- Grips one flat plug pin in a mains socket and passes its current to a common copper rod. 33 go in each unit: 660,000 a year.
- Datum: the pin's axis where it crosses the rod's axis.
- Pin: 4 mm wide, 2 mm thick, arriving from the front. Its tip comes to 11.9 mm from the rod's axis or nearer, and the last 1.7 mm are bevelled.
- Rod: 3 mm round, parallel to the pin's width, shared by eleven contacts.
- Cell: 8.7 mm along the rod and 6.0 mm across at its rear, with 0.5 degrees of draft. Along the rod its walls stand 4.0 and 4.7 mm from the pin's axis.
- Touchable face: 21.7 mm in front of the rod's axis; stay 3.5 mm behind it.
- Current 10 A. Three contacts together must hold a plug with 10 to 50 N, at friction of 0.2 to 0.35.
- Strain under 0.5 %, so that the grip lasts.

Grip and conduction can come from one strip: phosphor bronze, 7 × 0.76 mm, stamped, closed round a mandrel and tinned. It wraps the back of the rod, is soldered to it, and sends two leaves forward, one on each face of the pin, so the side forces cancel.

The leaves lean in until they stand 0.6 mm apart. A 2 mm pin spreads each by 0.71 mm over a length of 14.9 mm, which gives 3 × 110,000 × 0.256 × 0.71 / 14.9³ = 18 N. Six leaves then hold a plug with 22 to 38 N. The strain is 3 × 0.76 × 0.71 / (2 × 14.9²) = 0.36 %. Solder in the eye stiffens the roots and raises the strain somewhat; together with the strip's tolerance it widens the hold to about 20 to 48 N, which a test must confirm.

The tips flare by 30 degrees to 2.6 mm, so the pin finds its way in. They end 4.2 mm behind the touchable face. The eye's inner radius of 1.55 mm is twice the strip, which the bronze bends without cracking.

The part in CadQuery (millimetres):

```python
"""Contact. A clip of two leaves on the pin's axis; its eye wraps the rod and is soldered to it.

z = 0 is the touchable face, and +z points to the front; the rod's axis runs along x at z = -21.7.
"""

from math import cos, radians, sin, tan
import cadquery as cq

PLAY, FIT = 0.2, 0.1  # a side, for pieces that slide and pieces that are seated
FLOOR = 2
CORE_L = 18
SOCKET_L = CORE_L + FLOOR
LEAF_W, LEAF_L, LEAN, FLARE_L, FLARE = 7, 15.5, 4.8, 2, 30  # the leaves stand 0.6 apart: a pin spreads each by 0.7
ROD_D = 3
STRIP, STRIP_BEND = 0.76, (ROD_D + FIT) / 2
ROD_Z = -SOCKET_L - PLAY - ROD_D / 2

radius, lean, flare = STRIP_BEND + STRIP / 2, radians(LEAN), radians(FLARE)
leaf_dir = cq.Vector(-sin(lean), cos(lean))
flare_dir = cq.Vector(sin(flare), cos(flare))
root = cq.Vector(radius * cos(lean), ROD_Z + radius * sin(lean))
waist = root + leaf_dir * LEAF_L
tip = waist + flare_dir * FLARE_L

# square to the leaf, to its flare and to the middle of the bend between them
leaf_side = cq.Vector(cos(lean), sin(lean))
flare_side = cq.Vector(cos(flare), -sin(flare))
bend_side = cq.Vector(cos((lean - flare) / 2), sin((lean - flare) / 2))

# the bend at the waist, between its tangent points
setback = radius * tan((lean + flare) / 2)
bend_start = waist - leaf_dir * setback
bend_end = waist + flare_dir * setback
bend_mid = bend_start + leaf_side * radius - bend_side * radius


def leaf_face(offset):
    """Points up one face of the right leaf: root, bend start, middle and end, tip."""
    return [
        (p.x, p.y)
        for p in (
            root + leaf_side * offset,
            bend_start + leaf_side * offset,
            bend_mid + bend_side * offset,
            bend_end + flare_side * offset,
            tip + flare_side * offset,
        )
    ]


outer, inner = leaf_face(STRIP / 2), leaf_face(-STRIP / 2)
left_outer = [(-y, z) for y, z in outer]
left_inner = [(-y, z) for y, z in inner]

contact = (
    cq.Workplane("YZ")
    .moveTo(*left_outer[0])
    # around the eye and up the right leaf
    .threePointArc((0, ROD_Z - STRIP_BEND - STRIP), outer[0])
    .lineTo(*outer[1])
    .threePointArc(outer[2], outer[3])
    .lineTo(*outer[4])
    # down its inner face
    .lineTo(*inner[4])
    .lineTo(*inner[3])
    .threePointArc(inner[2], inner[1])
    .lineTo(*inner[0])
    # around the rod and up the left leaf
    .threePointArc((0, ROD_Z - STRIP_BEND), left_inner[0])
    .lineTo(*left_inner[1])
    .threePointArc(left_inner[2], left_inner[3])
    .lineTo(*left_inner[4])
    # down its outer face
    .lineTo(*left_outer[4])
    .lineTo(*left_outer[3])
    .threePointArc(left_outer[2], left_outer[1])
    .close()
    .extrude(LEAF_W / 2, both=True)
)

result = contact
```
